An extinguisher nozzle under a robot is aimed by a fork that turns on a hollow stem. A 4 mm hose and three leads of 2 to 2.5 mm run down through it. 30 stems a year.

Heights from the lower bearing's underside:
- fork: a 20.2 mm socket from −27 to −7, with a side screw hole at −16;
- shaft seal 18 x 24 x 3, from −5 to −2;
- two bearings 6802, 15 mm bore, from 0 to 10, then a 2 mm spacer ring;
- gear, 15 mm bore, from 16 to 30, its set screw at 26;
- upper shaft seal 15 x 21 x 3, from 34 to 37;
- nylon liner 11 x 10, glued into the bore, from −27 to 40; hose and leads run in it;
- keep below 55.

It carries 0.5 kg and turns with up to 1 N m against a hard stop. Water and salt below, grease above.

The hose and leads want the largest bore that the 15 mm bearings allow. At 11 mm, the thinnest wall is 1.5 mm, at the gear's flat; only the chamfered rim at the top is thinner, 0.7 mm at its end. Torsion is no issue: 1 N m on 471 mm³ gives 2 MPa. Both seals run on the stem itself, so it is 316L stainless, turned from bar. 303 would cut more easily, but it is sulphured and pits fast in salt water, and a pitted land wears the lower seal's lip and leaks. 316L has molybdenum against pitting and no added sulphur; it takes longer to turn, which matters little at 30 stems a year.

It steps down from below: 20 mm in the fork, 18 under the lower seal, 15 for bearings, gear and upper seal. Everything above the fork therefore goes on from the top. A circlip groove at 12 mm, above the spacer, hangs the weight on the bearings. Cones below the bearing seat and at the top lead the seals' lips on unhurt.

A side thread M3 fixes the fork, and a milled flat, 0.5 mm deep and 8 long, takes the gear's screw. The stem ends at 39 mm, and both mouths of the bore are chamfered for the liner.

The part in build123d (millimetres):

```python
"""Stem, of 316L stainless steel. z points up, and the lower bearing's underside is at z = 190."""

from build123d import *

BELLY_Z = 184
SET_FLAT = 0.5
STEM_Z = 163
STEM_SEAT_Z = 190
STEM_TOP = 229
STEM_BORE = 11
SPUR_Z = 206
SPUR_W = 6
SPUR_HUB_L = 8
BEARINGS = {"6001": (12, 28, 8, 17.1), "6804": (20, 32, 7, 23.8), "6802": (15, 24, 5, 17.9), "6801": (12, 21, 5, 14.9), "698": (8, 19, 6, 11.5), "6906": (30, 47, 9, 35.4), "3204": (20, 47, 20.6, 28.6)}  # bore, outside, width, inner ring
CIRCLIPS = {12: (1, 11.5, 1.8, 3.3), 15: (1, 14.3, 2.2, 3.6), 17: (1, 16.2, 2.3, 3.8)}  # DIN 471: thick, groove, back, lug
BACK = (0, 1, 0)
UNDER = (Align.CENTER, Align.CENTER, Align.MAX)


def spots(way, points):
    return [Plane(p, z_dir=way).location for p in points]


def block(xs, ys, zs, mode=Mode.ADD):
    with Locations((sum(xs) / 2, sum(ys) / 2, sum(zs) / 2)):
        Box(*(abs(b - a) for a, b in (xs, ys, zs)), mode=mode)


def drill(way, points, d, depth):
    with Locations(*spots(way, points)):
        Cylinder(d / 2, depth, align=UNDER, mode=Mode.SUBTRACT)


def half_section(*corners):
    """The sketch of a piece that is turned about z, from (diameter, z) corners."""
    with BuildSketch(Plane.XZ, mode=Mode.PRIVATE) as half:
        Polygon(*[(d / 2, z) for d, z in corners], align=None)
    return half.sketch


def steps(z, *rows, lead=0.5):
    """Corners for (diameter, up to z) rows from z on, with a lead-in at each end: positive on a shaft, negative in a bore."""
    corners = []
    for d, to in rows:
        corners, z = corners + [(d, z), (d, to)], to
    (d0, z0), (d1, z1) = corners[0], corners[-1]
    if not lead:
        return corners
    return [(d0 - 2 * lead, z0), (d0, z0 + abs(lead)), *corners[1:-1], (d1, z1 - abs(lead)), (d1 - 2 * lead, z1)]


def led_on(corners, d, z, side, long):
    """Puts a cone in the place of the shoulder's corner (d, z); a negative length runs down from it."""
    k = corners.index((d, z))
    cone = [(d - 2 * side, z), (d, z + long)]
    return corners[:k] + (cone if long > 0 else cone[::-1]) + corners[k + 1:]


def turned(outside, bore=None):
    return half_section(*outside, *(bore or [(0, outside[0][1]), (0, outside[-1][1])])[::-1])


def circlip_groove(d, z, way=1):
    """Rows of a shaft d with a DIN 471 groove that begins at z, next to the piece it holds; its far flank takes the load."""
    thick, groove = CIRCLIPS[d][:2]
    return [(d, min(z, z + way * (thick + 0.1))), (groove, max(z, z + way * (thick + 0.1)))]


STEM_SCREW_Z = STEM_Z + 11
STEM_CLIP_Z = STEM_SEAT_Z + 2 * BEARINGS["6802"][2]
STEM_SEAL = (18, 24, 3)
STEM_SPACER = (15.1, 18, 2)
SET_Z = SPUR_Z + SPUR_W + SPUR_HUB_L / 2

seat = BEARINGS["6802"][0]
with BuildPart() as stem:
    outside = steps(STEM_Z, (20, BELLY_Z - 1), (STEM_SEAL[0], STEM_SEAT_Z), *circlip_groove(seat, STEM_CLIP_Z + STEM_SPACER[2]), (seat, STEM_TOP), lead=0)
    for d, z, side, long in ((20, STEM_Z, 0.5, 0.5), (STEM_SEAL[0], STEM_SEAT_Z, 1, -2), (seat, STEM_TOP, 0.8, -1.6)):
        outside = led_on(outside, d, z, side, long)
    revolve(turned(outside, steps(STEM_Z, (STEM_BORE, STEM_TOP), lead=-0.5)), Axis.Z)
    drill(BACK, [(0, 10, STEM_SCREW_Z)], 3, 6)
    block((-5, 5), (seat / 2 - SET_FLAT, seat), (SET_Z - SPUR_HUB_L / 2, SET_Z + SPUR_HUB_L / 2), Mode.SUBTRACT)

result = stem.part
```
